Camera sockets on a pan-tilt head's arm sit in this panel, behind a window from x 70.5 to 114 and z 70.5 to 194 that spans two shells; x/z count in mm from the pan axis and base underside, and its outer face is 62 behind the axis. It passes RJ45 (16 × 13.6) at 103/179, mini-DIN (13 × 13) at 82/179, DC (8) at 82.5/162, lamps (11.5 × 3.5) at 81.5/150, DIP switch (7 × 21) at 79/134, D-sub (7.9 × 17.2) at 102/137 with screws 12.5 above and below, USB (13.2 × 5.8) at 83/116, jack (5.6) at 78/104, BNC (12.7) at 104.5/87.5, HDMI (5.6 × 15) at 79/87.5 and its M3 thread at 91.5/87.5. The board hangs from 76/190.5, 110/190.5, 93/157, 97/107, 76/75.5 and 110/75.5; frame threads M3 face x 68, 40 behind, at z 118 and 190; the outer shell's M3 screw bears at x 116.5, 56 behind, z 140. Three fins of that shell, at z 72, 100 and 165, reach in to x 112.5 and back the panel's free edge against plugs, 0.15 off its inner face. Plugs push 50 N; 2,000 yearly.

The panel must stand on the frame at one side and meet the outer shell at the other, so both edges are bent forward from one blank of 1 mm DC01 steel. It is laser-cut, bent and powder coated.

The inner edge becomes a flange that lies on the frame's pads at x 68, from z 100 to 196.5, with two 3.4 mm holes. At the outer edge a tab 16 mm high ends at x 116.5. A press-in nut in its 4.2 mm hole takes the shell's screw, which ties panel and shell together.

The face runs from z 68 to 196.5 and so overlaps the window by more than 2 mm at top and bottom. Most openings leave 0.2 to 0.35 mm round their sockets. The D-sub gets at least 0.6. Seven more holes of 4.2 mm take the board's standoffs and the HDMI lead's nut.

These gaps are for bare steel. Powder takes about 0.08 mm a side, so the DC socket, the tightest, keeps 0.12. With its opening 0.2 mm smaller across it would keep only 0.02 and might jam. All eight 4.2 mm holes are masked from the powder, together with the rims that their nuts and standoffs bite into, or these wouldn't press in properly.

The model, in CadQuery:

```python
"""Arm panel. One flange stands on the upright frame; the tab takes a screw of the outer cover."""

import cadquery as cq

SIDE_SCREW_Y, SIDE_SCREW_Z = 56, 140
TAB_X = 116.5
UPRIGHT_RIM_X = 68
PANEL_SCREWS = [(40, 118), (40, 190)]
SHEET_T = 1
BEND_R = 1
CLINCH_HOLE = 4.2  # these holes and their rims are masked from the powder
ARM_PANEL_Y, ARM_PANEL_Z, ARM_FLANGE = 62, (68, 196.5), (35, 100)
ARM_SOCKETS = {"serial": (103, 179), "remote": (82, 179), "dc": (82.5, 162), "dip": (79, 134), "dsub": (102, 137), "usb": (83, 116), "tally": (78, 104),
               "sdi": (104.5, 87.5), "hdmi": (79, 87.5)}
LAMPS, ARM_TIE, DSUB_SCREW = [(86 - 3 * k, 150) for k in range(4)], (91.5, 87.5), 12.5
ARM_STANDOFFS = [(76, 190.5), (110, 190.5), (93, 157), (97, 107), (76, 75.5), (110, 75.5)]
# Cut sizes, before powder coating takes about 0.08 a side
OPENINGS = {"serial": (16.6, 14.2), "network": (16.6, 14.2), "remote": (13.6, 13.6), "dip": (7.6, 21.6), "dsub": (9.4, 18.4), "usb": (13.8, 6.4), "hdmi": (15.6, 6.2),
            "tally": 6.2, "eye": 5.6, "dc": 8.4, "sdi": 13.2}
TAB_Z = (SIDE_SCREW_Z - 8, SIDE_SCREW_Z + 8)
CLEAR = {2.2: 2.6, 3: 3.4, 4: 4.5}  # clearance holes


def span(x, y, z):
    """A block between limits."""
    return (
        cq.Workplane("XY")
        .box(max(x) - min(x), max(y) - min(y), max(z) - min(z), centered=False)
        .translate((min(x), min(y), min(z)))
    )


def folded(corners, start, end, radius=BEND_R):
    """A strip of sheet with one square bend, from the three corners of its middle line."""
    a, knee, b = [cq.Vector(*corner, 0) for corner in corners]
    u, v = [(tip - knee).normalized() * (SHEET_T / 2) for tip in (a, b)]
    outer, inner = knee - u - v, knee + u + v
    mid = (start + end) / 2
    return (
        cq.Workplane("XY", origin=(0, 0, start))
        .polyline([(p.x, p.y) for p in (a - v, outer, b - u, b + u, inner, a + v)])
        .close()
        .extrude(end - start)
        .edges(cq.selectors.NearestToPointSelector((outer.x, outer.y, mid)))
        .fillet(radius + SHEET_T)
        .edges(cq.selectors.NearestToPointSelector((inner.x, inner.y, mid)))
        .fillet(radius)
    )


def window(place, width, height, radius):
    """A cutter for a rounded rectangular opening in the panel, at (x, z)."""
    return (
        cq.Workplane("XZ", origin=(place[0], ARM_PANEL_Y, place[1]))
        .rect(width, height)
        .extrude(SHEET_T)
        .edges("|Y")
        .fillet(radius)
    )


def rounds(places, d):
    """Cutters for round holes in the panel, at places (x, z)."""
    return cq.Workplane("XZ", origin=(0, ARM_PANEL_Y, 0)).pushPoints(places).circle(d / 2).extrude(SHEET_T)


DSUB_SCREWS = [(ARM_SOCKETS["dsub"][0], ARM_SOCKETS["dsub"][1] + side * DSUB_SCREW) for side in (1, -1)]
BEND_ZONE = BEND_R + SHEET_T

near, far, middle = UPRIGHT_RIM_X + SHEET_T / 2, TAB_X - SHEET_T / 2, ARM_PANEL_Y - SHEET_T / 2
panel = (
    span((UPRIGHT_RIM_X + BEND_ZONE, TAB_X - BEND_ZONE), (ARM_PANEL_Y - SHEET_T, ARM_PANEL_Y), ARM_PANEL_Z)
    .union(folded([(near, ARM_FLANGE[0]), (near, middle), (near + 3, middle)], ARM_FLANGE[1], ARM_PANEL_Z[1]))
    .union(folded([(far - 3, middle), (far, middle), (far, SIDE_SCREW_Y - 5.5)], *TAB_Z))
)

for kind, place in ARM_SOCKETS.items():
    size = OPENINGS[kind]
    if isinstance(size, tuple):
        width, height = reversed(size) if kind == "hdmi" else size
        panel = panel.cut(window(place, width, height, 0.5))
    else:
        panel = panel.cut(rounds([place], size))

panel = (
    panel.cut(window(((LAMPS[0][0] + LAMPS[-1][0]) / 2, LAMPS[0][1]), 12.2, 4.2, 0.3))
    .cut(rounds([ARM_TIE, *ARM_STANDOFFS], CLINCH_HOLE))
    .cut(rounds(DSUB_SCREWS, 3.2))
)

flange_holes = (
    cq.Workplane("YZ", origin=(UPRIGHT_RIM_X, 0, 0))
    .pushPoints(PANEL_SCREWS)
    .circle(CLEAR[3] / 2)
    .extrude(SHEET_T)
)
tab_hole = (
    cq.Workplane("YZ", origin=(TAB_X - SHEET_T, SIDE_SCREW_Y, SIDE_SCREW_Z))
    .circle(CLINCH_HOLE / 2)
    .extrude(SHEET_T)
)

result = panel.cut(flange_holes).cut(tab_hole)
```
